A robot tool carries a battery pack flat on the back of its mounting plate, and this part keeps it there. Datum: x toward the arm, y up, depth counted backward from the plate's back.
- Pack: 32 × 46 × 11 mm with rounded long edges, centred at (46, 28), its length along y. Two foam pads, 20 mm wide and 3 mm thick, press on it and should be squeezed to 2 mm.
- Fixings: an M3 thread in the plate at (40, 0), reached from behind with a 20 mm screw; at (53.5, 56), an M3 screw from the front that stands out by 5.1 mm.
- It also carries an M8 panel connector that faces the arm: 7 mm barrel, 2 mm nut.
- Three 1.2 mm supply leads must be tied down on it.
- The arm moves it in all directions.
- The tool's heat sink ends at 56 mm depth; stay short of that. One a year.

Pack and squeezed pads take 13 mm, so a 2 mm web bridges them at that depth, between two posts 15 mm high. The posts' inner faces stand 0.4 mm off the pack's ends and stop it lengthwise. Sideways, the web's inner face follows the pack's rounded edges, and a recess 20.8 mm wide makes room for the pads.

The lower post has a 3.4 mm hole right through, so the 20 mm screw reaches 5 mm into the plate's thread. The upper one has a 4 mm hole, 7 mm deep, for a threaded insert that meets the screw from the front.

A lug on the web's back, 3 mm thick and 15 mm wide, has an 8.4 mm hole for the connector. It ends at 30 mm depth. Two slots in the web take a cable tie for the leads.

Web, posts and lug point in different directions. Printing in nylon powder makes them in one piece, without supports under the web.

CAD program (build123d, mm):

```python
"""Pack cradle. Bridges the pack between two posts; a cable tie through its slots grips the supply leads, and its lug takes the arm's connector.

X and Y are the brief's. Z runs forward from zero at the plate's front face, so the plate's back is z = -10 and a depth d lies at z = -10 - d.
"""

from math import sqrt
from build123d import *

M3_CLEAR = 3.4
INSERT_D = 4
INSERT_DEPTH = 7
PLATE_T = 10
SCREW_CIRCLE, SCREW_PAIR = 80, 44.5
SCREW_X = SCREW_PAIR / 2
SCREW_Y = sqrt((SCREW_CIRCLE / 2) ** 2 - SCREW_X**2)
HOUSING_SCREWS = [(-SCREW_CIRCLE / 2, 0), (-SCREW_X, -SCREW_Y), (SCREW_X, -SCREW_Y), (SCREW_CIRCLE / 2, 0)]
PACK_AT, PACK_W, PACK_L, PACK_T = (46, 28), 32, 46, 11
PACK_SCREW = (53.5, 56)
CRADLE_WALL, CRADLE_LIP, CRADLE_PLAY, CRADLE_EAR_R = 2, 2, 0.4, 4.5
CRADLE_EARS = [HOUSING_SCREWS[3], PACK_SCREW]
PAD_SIZE = (20, 8, 3)
PAD_FITTED = 2
CRADLE_FLOOR = -PLATE_T - PACK_T - PAD_FITTED
CRADLE_BACK = CRADLE_FLOOR - CRADLE_WALL
TIE_AT = (41, 25)
TIE_ANGLE = -40
TIE_W = 2.5
TIE_T = 1
TIE_SPAN = 3.8
TIE_PLAY = 0.35
TIE = Pos(*TIE_AT, CRADLE_BACK) * Rot(0, 0, TIE_ANGLE)
M8_CLEAR = 8.4
LUG_X, LUG_Y, LUG_T, LUG_W = 50, 42, 3, 15
LUG_Z = CRADLE_BACK - LUG_W / 2
ON_BASE = (Align.CENTER, Align.CENTER, Align.MIN)


def on_face(points, z):
    return Locations(*((x, y, z) for x, y in points))


(x, y), half = PACK_AT, PACK_L / 2 + CRADLE_PLAY
with BuildPart() as cradle:
    with Locations((x, y, CRADLE_BACK)):
        Box(PACK_W - 1, 2 * half - 1, CRADLE_WALL + PAD_FITTED + CRADLE_LIP, align=ON_BASE)
    with BuildSketch(Plane.XY.offset(CRADLE_BACK)):
        for (ear_x, ear_y), side in zip(CRADLE_EARS, (-1, 1)):
            with Locations((ear_x, ear_y)):
                Circle(CRADLE_EAR_R)
            with Locations((ear_x, (ear_y + y + side * (half - 1)) / 2)):
                Rectangle(2 * CRADLE_EAR_R, abs(ear_y - y) - half + 1)
    extrude(amount=-PLATE_T - CRADLE_BACK)
    with on_face(CRADLE_EARS[:1], -PLATE_T):
        Hole(M3_CLEAR / 2)
    with on_face(CRADLE_EARS[1:], -PLATE_T):
        Hole(INSERT_D / 2, INSERT_DEPTH)
    with BuildSketch(Plane.YZ.offset(LUG_X)):
        with Locations((LUG_Y, LUG_Z)):
            Circle(LUG_W / 2)
            Rectangle(LUG_W, LUG_W / 2, align=(Align.CENTER, Align.MIN))
            Circle(M8_CLEAR / 2, mode=Mode.SUBTRACT)
    extrude(amount=-LUG_T)
    with BuildSketch(Plane((x, y, -PLATE_T - PACK_T / 2), x_dir=(1, 0, 0), z_dir=(0, 1, 0))):
        SlotOverall(PACK_W + 2 * CRADLE_PLAY, PACK_T + 2 * CRADLE_PLAY)
        Rectangle(PAD_SIZE[0] + 2 * CRADLE_PLAY, PACK_T + 2 * PAD_FITTED)
        with Locations((0, -PACK_T / 2)):
            Rectangle(PACK_W + 2 * CRADLE_PLAY, PACK_T)
    extrude(amount=half, both=True, mode=Mode.SUBTRACT)
    with Locations(TIE), GridLocations(0, TIE_SPAN + TIE_T, 1, 2):
        Box(TIE_W + 2 * TIE_PLAY, TIE_T + 2 * TIE_PLAY, CRADLE_WALL, align=ON_BASE, mode=Mode.SUBTRACT)

result = cradle.part
```
